This part carries an actuator's whole push, 4000 N, from the screw's thrust bearing to the pin in the furniture frame. Measure everything forward from the pin's axis, in mm.

- Pin: 10 across. It also passes through a flat frame lug, 8 thick with an 11 end radius, about which the actuator swivels.
- Bearing: 32 outside, 10 wide, rear face at 32. Only its outer ring, 26.6 inside, may be touched. The screw's end, 12 across, is level with that rear face and turns.
- Case: two halves close round the part. Their 3 mm rear wall stands from 17.5 to 20.5 and can have an opening of up to 26 x 23. Inside there is room 40 across, as far as 42.

An accidental pull must not draw the part out of the case. Dry indoor use, 60,000 a year.

At 60,000 a year one moulding in PA6-GF30 can be fork and bearing cup together, with side cores for the pin holes.

The fork is 25 x 22 mm where it meets the cup. An 8.2 mm slot leaves cheeks of about 8 mm at the pin, so the pin presses with 4000 / (2 x 8 x 10) = 25 MPa. The slot's root lies 13.5 mm ahead of the pin, clear of the lug's 11 mm radius, and has 2 mm fillets. The rear end is rounded for the swivel.

The bearing rests on a ledge that touches only its outer ring, at about 17 MPa. Its seat is 31.9 mm, 0.1 mm tight, over a 2.8 mm land; beyond that it opens with draft, so the core comes out and the press stays light.

Pockets in the cheeks keep the walls even, and crossed ribs 2.2 mm thick stiffen the cup, ending 1 mm short of the turning screw. The cup, 38 mm across, can't pass the rear wall's opening, so a pull can't draw it out.

CAD program (FreeCAD, mm):

```python
"""Rear fork."""

import math

import FreeCAD as App
import Part
from FreeCAD import Vector

PIN_HOLE = 10.2  # for ISO 2341 clevis pins of 10
WALL = 3
FINE_DRAFT = 0.6
MOTOR_Z = 49
BEARING = (12, 32, 10)
BEARING_SEAT_D = 31.9
HEXAGON_LENGTH = 14
BEARING_Z = MOTOR_Z - HEXAGON_LENGTH / 2
CUP_R, CUP_RIM, BEARING_LEDGE = BEARING[1] / 2 + WALL, BEARING_Z - 0.5, 13.4
RIB_T = 2.2
FORK_WIDTH, FORK_HEIGHT, FORK_END, FORK_SLOT, FORK_ROUND = 25, 22, 11, 8.2, 3.5  # the slot at its root, for a lug of 8
FORK_SHOULDER, FORK_ROOT, SEAT_LAND = 20.6, 13.5, 2.8  # the bearing's seat is drafted above its land


def turned(*points):
    """A solid of revolution about Z from (radius, z) corners."""
    corners = [Vector(r, 0, z) for r, z in points]
    profile = Part.Face(Part.makePolygon(corners + corners[:1]))
    return profile.revolve(Vector(0, 0, 0), Vector(0, 0, 1), 360)


def outline(length, width, z, radius=0):
    """A rectangle about Z at height z, with rounded corners if a radius is given."""
    x, y = length / 2 - radius, width / 2 - radius
    corners = [Vector(x, y, z), Vector(-x, y, z), Vector(-x, -y, z), Vector(x, -y, z)]
    if not radius:
        return Part.makePolygon(corners + corners[:1])
    arcs = [Part.makeCircle(radius, c, Vector(0, 0, 1), 90 * i, 90 * (i + 1)) for i, c in enumerate(corners)]
    edges = []
    for i, arc in enumerate(arcs):
        following = arcs[(i + 1) % 4]
        edges += [arc, Part.makeLine(arc.Vertexes[-1].Point, following.Vertexes[0].Point)]
    return Part.Wire(edges)


def drafted(length, width, top, bottom, draft, radius=0):
    """A block about Z, sized at its top, that narrows downwards by the draft angle."""
    inset = (top - bottom) * math.tan(math.radians(draft))
    lower = outline(length - 2 * inset, width - 2 * inset, bottom, radius - inset if radius else 0)
    return Part.makeLoft([outline(length, width, top, radius), lower], True, True)


def fork_cup(grow=0.0):
    """The outside of the fork's cup; grown, its seat in the housing."""
    seat_z, foot, rim = BEARING_Z - BEARING[2], FORK_SHOULDER - grow, CUP_RIM + grow
    return turned((0, foot), (CUP_R - 2.6 + 4 * grow, foot), (CUP_R - 2.5 + 4 * grow, seat_z - 6), (CUP_R - 0.2 + grow, seat_z - 3), (CUP_R + grow, rim), (0, rim))


seat, seat_z, floor = BEARING_SEAT_D / 2, BEARING_Z - BEARING[2], FORK_SHOULDER + 4

fork = drafted(FORK_WIDTH, FORK_HEIGHT, FORK_SHOULDER, -FORK_END, FINE_DRAFT)
ends = [e for e in fork.Edges if e.CenterOfMass.z < 0.1 - FORK_END and abs(e.CenterOfMass.x) < 0.1]
fork = fork.makeFillet(FORK_END - 0.8, ends)
cheeks = [e for e in fork.Edges if abs(e.CenterOfMass.x) > FORK_WIDTH / 2 - 0.5 and e.CenterOfMass.z < FORK_SHOULDER - 0.1]
fork = fork.makeFillet(FORK_ROUND, cheeks)

fork = fork.cut(drafted(FORK_SLOT, FORK_HEIGHT + 2, FORK_ROOT, -FORK_END, -FINE_DRAFT)).removeSplitter()
root = [e for e in fork.Edges if abs(e.CenterOfMass.z - FORK_ROOT) < 0.1 and abs(abs(e.CenterOfMass.x) - FORK_SLOT / 2) < 0.1]
fork = fork.makeFillet(2, root)
fork = fork.cut(Part.makeCylinder(PIN_HOLE / 2, FORK_WIDTH, Vector(-FORK_WIDTH / 2, 0, 0), Vector(1, 0, 0)))

# The ribbed cup takes the thrust bearing, so that a push bypasses the housing
fork = fork.fuse(fork_cup()).removeSplitter()
fork = fork.cut(turned((0, FORK_ROOT + 3.5), (8.5, FORK_ROOT + 3.5), (8.7, floor), (BEARING_LEDGE - 1.5, floor), (BEARING_LEDGE, seat_z), (seat, seat_z),
                       (seat, seat_z + SEAT_LAND), (seat + 0.1, BEARING_Z - 1.5), (seat + 0.6, BEARING_Z), (0, BEARING_Z)))

core = drafted(3.2, 5.4, floor, 6.5, FINE_DRAFT, 1.2)
for x in (-8, 8):  # cores in the cheeks
    for y in (-5.5, 5.5):
        fork = fork.cut(core.translated(Vector(x, y, 0)))

for angle in (0, 90):
    for rib in (
        drafted(2 * BEARING_LEDGE + 1, RIB_T, seat_z - 1, FORK_SHOULDER, -FINE_DRAFT),
        drafted(18, RIB_T + 0.2, FORK_SHOULDER, FORK_ROOT + 3, -FINE_DRAFT),
    ):
        fork = fork.fuse(rib.rotated(Vector(0, 0, 0), Vector(0, 0, 1), angle)).removeSplitter()

result = fork
Part.show(result)
```
